- A thin steel tube leads a robot's wires through a fast hollow shaft. This piece keeps the tube's cut end from chafing them.
- Tube: outside 20 mm, bore 19 mm. Two 3 mm cross holes lie opposite each other, 8 mm from the end.
- Shaft round the tube: bore 34 mm, up to 4500 rpm. It ends about 1 mm short of the tube's end and must not be touched.
- Wires: a greased bundle about 10 mm thick. It twists by up to 160° each way and bends off sideways as it leaves the tube.
- It is pushed on from the free end after the tube is in place, with no room for tools at the side.
- It must not work loose.
- 800 a year, two in each robot.

The wires need a round lip in place of a sharp edge. I give the mouth a bell with a 3 mm radius, beyond the tube's end. Its 18.8 mm bore stands only 0.1 mm inside the tube's 19 mm all round. The skirt's play on the tube is also 0.1 mm, so with any error of the print the steel edge can still show on one side. I therefore ask the tube's designer to round the inner edge of this end by 0.2 mm. What can show is then smooth, and the cut face begins 0.3 mm outside the bush's bore, of which the play takes only 0.1 mm.

A skirt slides 10 mm over the tube. It is 23.2 mm across, which leaves 5.4 mm to the turning shaft. The bell is 26.8 mm across.

Two barbs inside the skirt snap into the cross holes. Each has a ramp toward the tube, so a straight push brings the bush home, and a square back, so it stays. It is then turned, by half a turn at most, until the barbs click into the holes. They end flush with the tube's bore and cannot catch the wires. Their ramps leave about half of each hole open, so I ask for the holes' inner edges to be rounded by 0.2 mm too. The barbs' square backs still bear on the other 0.3 mm of the tube's wall. A 0.8 mm slit beside each barb lets the skirt spring open.

Inward barbs would need moving cores in a mould. At 800 a year I print the bush from PA12 powder, which is tough enough to snap. It is then tumbled, because a raw printed surface would rub the wires.

The model, in FreeCAD, shows only the bush; the rounded edges belong on the tube's drawing:

```python
"""End bush 20."""

import math
import FreeCAD as App
import Part
from FreeCAD import Vector

GEAR_BORE = 21
TUBE_WALL = 0.5  # the tube's inner edges are to be rounded by 0.2 mm, at its end and at the cross holes
BUSH_WALL, BUSH_PLAY, BUSH_GRIP, BUSH_BELL = 1.5, 0.1, 10, 3  # the bush's wall, play on the tube, grip along it and bell radius
SNAP_W, SNAP_SLIT, SNAP_HOLE, SNAP_Z = 4, 0.8, 3, 8  # two barbs of each bush catch in cross holes of its tube

ORIGIN, X, Z = Vector(0, 0, 0), Vector(1, 0, 0), Vector(0, 0, 1)


def arc(center, radius, start, end):
    """An edge in the XZ plane, from one angle to another about a centre."""
    points = []
    for angle in (start, (start + end) / 2, end):
        a = math.radians(angle)
        points.append(center + Vector(radius * math.cos(a), 0, radius * math.sin(a)))
    return Part.Arc(*points).toShape()


tube = (GEAR_BORE - 1) / 2
bore, skirt = tube - TUBE_WALL - BUSH_PLAY, tube + BUSH_PLAY

barb = Part.Face(Part.makePolygon([
    Vector(tube - TUBE_WALL, -SNAP_HOLE, 0),
    Vector(tube - TUBE_WALL, -SNAP_HOLE, -SNAP_Z),
    Vector(skirt + 0.3, -SNAP_HOLE, -SNAP_Z - SNAP_HOLE / 2),
    Vector(skirt + 0.3, -SNAP_HOLE, 0),
    Vector(tube - TUBE_WALL, -SNAP_HOLE, 0),
])).extrude(Vector(0, 2 * SNAP_HOLE, 0))
barb = barb.common(Part.makeCylinder((SNAP_HOLE - 0.3) / 2, 2 * tube, Vector(0, 0, -SNAP_Z), X))  # rounds the barbs to enter the holes

rim, top, lip = bore + BUSH_BELL + 1, BUSH_BELL + 0.2, 0.8
outline = Part.makePolygon([
    Vector(bore, 0, top - BUSH_BELL),
    Vector(bore, 0, 0),
    Vector(skirt, 0, 0),
    Vector(skirt, 0, -BUSH_GRIP),
    Vector(skirt + BUSH_WALL, 0, -BUSH_GRIP),
    Vector(skirt + BUSH_WALL, 0, 0),
    Vector(rim, 0, 0),
    Vector(rim, 0, top - lip),
])
section = Part.Wire(outline.Edges + [
    arc(Vector(rim - lip, 0, top - lip), lip, 0, 90),
    Part.LineSegment(Vector(rim - lip, 0, top), Vector(bore + BUSH_BELL, 0, top)).toShape(),
    arc(Vector(bore + BUSH_BELL, 0, top - BUSH_BELL), BUSH_BELL, 90, 180),
])
bush = Part.Face(section).revolve(ORIGIN, Z, 360)
# the seam of the round faces goes into a slit, clear of the barbs
bush.rotate(ORIGIN, Z, math.degrees(math.asin(SNAP_W / 2 / (skirt + BUSH_WALL / 2))))
bush = bush.fuse([barb, barb.rotated(ORIGIN, Z, 180)])

# a slit beside each barb lets the skirt spring
slit = Part.makeBox(4 * BUSH_WALL, SNAP_SLIT, BUSH_GRIP,
                    Vector(skirt - 2 * BUSH_WALL, (SNAP_W - SNAP_SLIT) / 2, -BUSH_GRIP))
bush = bush.cut([slit, slit.rotated(ORIGIN, Z, 180)])

result = bush.removeSplitter()
Part.show(result)
```
